Fixed half of a latch, bedded and glued in the foam of an airplane's fuselage; a wing clicks into it.

- Datum: joint face between wing and fuselage, measured inward. Heights are over the ground.
- The wing's tongue is 10 mm wide, 2.3 mm thick, with its underside at 37 mm and its tip 32 mm in. A barb 1.2 mm deep locks with a square face 20 mm in.
- A finger comes from below through a 20 mm hole centred 27.5 mm in, and lifts the tongue. It may be lifted by 3 mm at most; the barb needs about 1.1 mm.
- Electrical socket over the tongue: 12 × 16 × 6 mm, centred at height 44.6, starting 0.2 mm in. Plugging pushes it inward, unplugging pulls it outward. It is glued to the keeper.
- Pull from the wing: 20 N.
- Made for both sides from one shape: 12,000 a year.

The keeper has to be thin, hold a sharp edge and include a seat for the socket, so it is moulded in PA6.

The base is a plate 1.6 mm thick and 20 mm wide, with its top at 36.9 mm, 0.1 mm under the tongue. Its window is 15 mm wide and starts 19.4 mm in, which gives the barb 0.6 mm of play. The window runs on to 35 mm, so a fingertip reaches the tongue. The two rails beside it are 2.5 mm wide and carry the arch. The pull goes into the solid plate between window and joint face: 20 N on the barb's 11 mm² is 1.8 MPa.

An arch crosses the window 23 to 29 mm in, with its underside at 42 mm. It stops the tongue after 2.7 mm: enough to free the barb, too little to overstrain it.

A sloped lead-in at the joint face guides the tongue onto the plate. Glue under the plate passes the pull on to the foam: between window and joint face alone it covers over 350 mm², so 20 N is under 0.06 MPa. Two side lugs key the keeper in place, but can't hold it alone: on their 9.6 mm² the pull would be 2.1 MPa, and such foam crushes at a few tenths of 1 MPa. Walls with end stops hold the socket while it is plugged, and its glue holds it when the wing is pulled off.

The model, in build123d:

```python
"""Keeper. x = 0 is the joint face, and inward is -x; z is the height over the ground."""

from build123d import *

GLUE = 0.1
DRAFT = 2  # default only; each call below gives its own
CATCH_Z = 37
CATCH_HALF = 10
CATCH_L = 16
TONGUE_HALF = 5
TONGUE_L = 32
BARB_AT = 20
LATCH_PLAY = 0.6
KEEPER_L, KEEPER_T, WINDOW_W = 38, 1.6, 15
LUG_AT, LUG_L, LUG_OUT = 8, 4, 3  # lugs key the keeper into the foam along the span
STOP_AT, STOP_L, STOP_Z, STOP_T = 26, 6, 42, 1.6  # the arch that ends the tongue's lift
PLUG = (12, 16, 6)
PLUG_Z = 44.6
PLUG_GAP = 0.2


def oblong(x0, x1, y0, y1):
    return [(x0, y0), (x1, y0), (x1, y1), (x0, y1)]


def plan(outline, inset=0, radius=0):
    face = Face(Wire.make_polygon(outline))
    if inset:
        face = Face(face.outer_wire().offset_2d(-inset, Kind.INTERSECTION))
    face = face.fillet_2d(radius, face.vertices()) if radius else face
    return face if face.normal_at().Z > 0 else -face


def prism(outline, z0, z1, draft=DRAFT):
    """A plan at z0, drawn up or down to z1; it narrows on the way by the draft."""
    face = outline if isinstance(outline, Face) else plan(outline)
    face = face if face.normal_at().Z > 0 else -face
    way = (0, 0, abs(z1 - z0))
    body = Solid.extrude_taper(face, way, draft) if draft else Solid.extrude(face, way)
    return Pos(0, 0, z0) * (body if z1 > z0 else body.mirror(Plane.XY))


def catch_plan(x0, x1, lug_x, play):
    """The plan of the keeper with its two lugs, from the joint face."""
    half, lug = CATCH_HALF + play, LUG_L / 2 + play
    side = [(x0, half), (lug_x - lug, half), (lug_x - lug, half + LUG_OUT), (lug_x + lug, half + LUG_OUT), (lug_x + lug, half), (x1, half)]
    return [*side, *[(x, -y) for x, y in side[::-1]]]


def cradle(way, z):
    """Two walls with ledges and end stops, which carry one half of the wing connector over the tongue; way is the side of the root that it lies on."""
    side, back = PLUG[1] / 2, PLUG_GAP + PLUG[0] + GLUE
    span = lambda x0, x1, y0, y1: oblong(*sorted((way * x0, way * x1)), y0, y1)
    parts = [prism(span(PLUG_GAP, CATCH_L, side, CATCH_HALF), z, PLUG_Z + PLUG[2] / 2, 0.6),
             prism(span(1.2, back + 1, side - 1.4, side + 0.5), z, PLUG_Z - PLUG[2] / 2 - GLUE, 0.6),
             prism(span(back - GLUE, back + 2, side - 1.4, side + 0.5), z, PLUG_Z + 1, 0.6)]
    return parts + [p.mirror(Plane.XZ) for p in parts]


def under_arch():
    return prism(oblong(-STOP_AT - STOP_L / 2 - 1, -STOP_AT + STOP_L / 2 + 1, -WINDOW_W / 2, WINDOW_W / 2), CATCH_Z - GLUE, STOP_Z, 1)


top = CATCH_Z - GLUE
with BuildPart() as keeper:
    with BuildSketch(Plane.XY.offset(top)):
        Polygon(*catch_plan(-KEEPER_L, -PLUG_GAP, -LUG_AT, 0)[::-1], align=None)
        Polygon(*oblong(-TONGUE_L - 3, LATCH_PLAY - BARB_AT, -WINDOW_W / 2, WINDOW_W / 2), align=None, mode=Mode.SUBTRACT)
    extrude(amount=-KEEPER_T)
    with BuildSketch(Plane.XZ):  # lead-in for the tongue
        Polygon((0, top + 0.1), (-2.4, top + 0.1), (0, top - 0.7), align=None)
    extrude(amount=TONGUE_HALF + 1, both=True, mode=Mode.SUBTRACT)
    add(cradle(-1, top))
    add(prism(oblong(-STOP_AT - STOP_L / 2, -STOP_AT + STOP_L / 2, -WINDOW_W / 2 - STOP_T, WINDOW_W / 2 + STOP_T), top, STOP_Z + STOP_T, 1))
    add(under_arch(), mode=Mode.SUBTRACT)

result = keeper.part
```
